The cap closes a 70 mm tool body and hangs the whole tool from a robot's dovetail socket. Heights run rearward from the joint with the body; angles run from the body's air port.

- Socket: round dovetail 57.2 mm across, 8.5 mm high, 60° flanks; 4 mm locating pin at radius 20, 180°.
- Body: register 57.8 mm, 1.5 mm deep; six M3×10 cap screws on radius 31.25, from 30°, driven from behind; 3 mm dowel standing 3 mm at radius 31.75, 180°.
- Inner ring, ending 1.5 mm ahead of the joint: clocked by a 2 mm pin pressed into this cap, radius 25, 0°.
- An air hose loops up to 8.3 mm behind the joint, within radius 21. The space round it must breathe.
- Load: 100 N sideways, 266 mm ahead of the joint.
- Needed: 400 a year.

The load puts 26.6 N m on the joint, so the worst screw sees 2 × 26,600 / (6 × 31.25) = 284 N, which is light for M3. Aluminium 6061-T6 does, turned from a sawn slug with spigot and dovetail, then anodised.

The difficulty is getting the screws in, because the dovetail's rim just overlaps their heads. Six notches, 9.2 mm wide, are cut under it with a T-slot cutter. They leave a 3 mm floor under the heads and sink these 0.5 mm below the shoulder. Small scallops in the rim let the heads pass straight in.

A 44 mm pocket, 9 mm deep from the joint, clears the hose loop and leaves 6 mm of metal behind it. The locating hole goes 3.5 mm into that. A 3 mm hole on the axis is the breather. The spigot has 0.05 mm of play in its register, and the single dowel lets the cap fit one way only.

CAD program (build123d, mm):

```python
"""Rear cap. Z = 0 is the joint with the body and Z points rearward; the air port, at 0 degrees in the brief, lies toward -Y."""

from math import radians, tan
from build123d import *

EDGE = 0.3
M3_CLEAR = 3.4
TAP_ROOM, PRESS = 1.6, 0.02  # pitches drilled past a thread; a dowel's interference
DOWEL_CLEAR = 3.1
DOWEL_ROOM = 3.5
BODY_D = 70
REGISTER_D, SPIGOT_L = 57.8, 1.5  # pilots the cap
CAP_DOWEL_R = 31.75
CAP_T, CAP_H = 6.5, 15
DOVETAIL_D, DOVETAIL_LAND, DOVETAIL_ROOT, DOVETAIL_FLANK = 57.2, 1.3, 0.5, 60
DOVETAIL_NECK_D = DOVETAIL_D - 2 * (CAP_H - DOVETAIL_LAND - DOVETAIL_ROOT - CAP_T) / tan(radians(DOVETAIL_FLANK))
CAP_SCREWS = 6
CAP_SCREW_R = 31.25
NOTCH_W, NOTCH_FLOOR, SCALLOP_D, SCALLOP_R = 9.2, 3, 6.35, 30.8
CAP_POCKET_D, CAP_POCKET_TOP = 44, 9  # room for the hose's loop
VENT_D, LOCATOR_D, LOCATOR_R, LOCATOR_DEPTH = 3, 4, 20, 3.5  # breather and the socket's locating pin
KEY_D = 2
KEY_R = 25
KEY_DEPTH = 3.2
POINT = tan(radians(31))  # height of a 118 degree drill point for each mm of radius
LOW = (Align.CENTER, Align.CENTER, Align.MIN)
SPIGOT_D = REGISTER_D - 0.05
CAP_SPIGOT_SIDE = [
    (SPIGOT_D - 2 * EDGE, -SPIGOT_L), (SPIGOT_D, EDGE - SPIGOT_L), (SPIGOT_D, 0), (BODY_D - 0.4, 0), (BODY_D, 0.2), (BODY_D, CAP_T - 0.2)]
CAP_DOVETAIL_SIDE = [
    (BODY_D - 0.4, CAP_T), (DOVETAIL_NECK_D, CAP_T), (DOVETAIL_NECK_D, CAP_T + DOVETAIL_ROOT),
    (DOVETAIL_D, CAP_H - DOVETAIL_LAND), (DOVETAIL_D, CAP_H - 0.2), (DOVETAIL_D - 0.4, CAP_H)]
CAP_POCKET = [(CAP_POCKET_D, -SPIGOT_L), (CAP_POCKET_D, CAP_POCKET_TOP), (0, CAP_POCKET_TOP)]


def half_section(outside, inside=None):
    """Sketch to revolve about Z, between two lists of (diameter, height) that both run upward."""
    inside = inside or [(0, outside[0][1]), (0, outside[-1][1])]
    with BuildSketch(Plane.XZ) as section:
        Polygon(*[(d / 2, z) for d, z in outside + inside[::-1]], align=None)
    return section.sketch


def drilling(d, depth, sink=0, thread=0):
    """Room of a hole that enters at z = 0: a 90 degree countersink, a thread at its major diameter, the drill's point."""
    steps = ([(sink + 2, 1), (d, (d - sink) / 2)] if sink else [(d, 1)]) + [(d, -depth)]
    if thread:
        d, depth = d - thread, depth + TAP_ROOM * thread
        steps += [(d, steps[-1][1]), (d, -depth)]
    with BuildPart() as room:
        revolve(half_section(steps[::-1], [(0, -depth - d / 2 * POINT), (0, 1)]), axis=Axis.Z)
    return room.part


CAP_DOWEL = Pos(0, CAP_DOWEL_R, 0)

with BuildPart() as cap:
    revolve(half_section(CAP_SPIGOT_SIDE + CAP_DOVETAIL_SIDE, CAP_POCKET + [(0, CAP_H)]), axis=Axis.Z)
    with BuildSketch(Plane.XY.offset(NOTCH_FLOOR)):
        with PolarLocations(CAP_SCREW_R + 5, CAP_SCREWS):
            SlotCenterToCenter(10, NOTCH_W)
    extrude(amount=CAP_T - NOTCH_FLOOR, mode=Mode.SUBTRACT)
    with PolarLocations(CAP_SCREW_R, CAP_SCREWS):
        Cylinder(M3_CLEAR / 2, CAP_T, align=LOW, mode=Mode.SUBTRACT)
    with Locations((0, 0, CAP_T)), PolarLocations(SCALLOP_R, CAP_SCREWS):
        Cylinder(SCALLOP_D / 2, CAP_H, align=LOW, mode=Mode.SUBTRACT)
    Cylinder(VENT_D / 2, CAP_H, align=LOW, mode=Mode.SUBTRACT)
    with Locations((0, LOCATOR_R, CAP_H)):
        add(drilling(LOCATOR_D, LOCATOR_DEPTH), mode=Mode.SUBTRACT)
    with Locations(Pos(0, -KEY_R, -SPIGOT_L) * Rot(180, 0, 0)):
        add(drilling(KEY_D - PRESS, KEY_DEPTH), mode=Mode.SUBTRACT)
    with Locations(CAP_DOWEL * Rot(180, 0, 0)):
        add(drilling(DOWEL_CLEAR, DOWEL_ROOM, sink=DOWEL_CLEAR + 2 * EDGE), mode=Mode.SUBTRACT)

result = cap.part
```
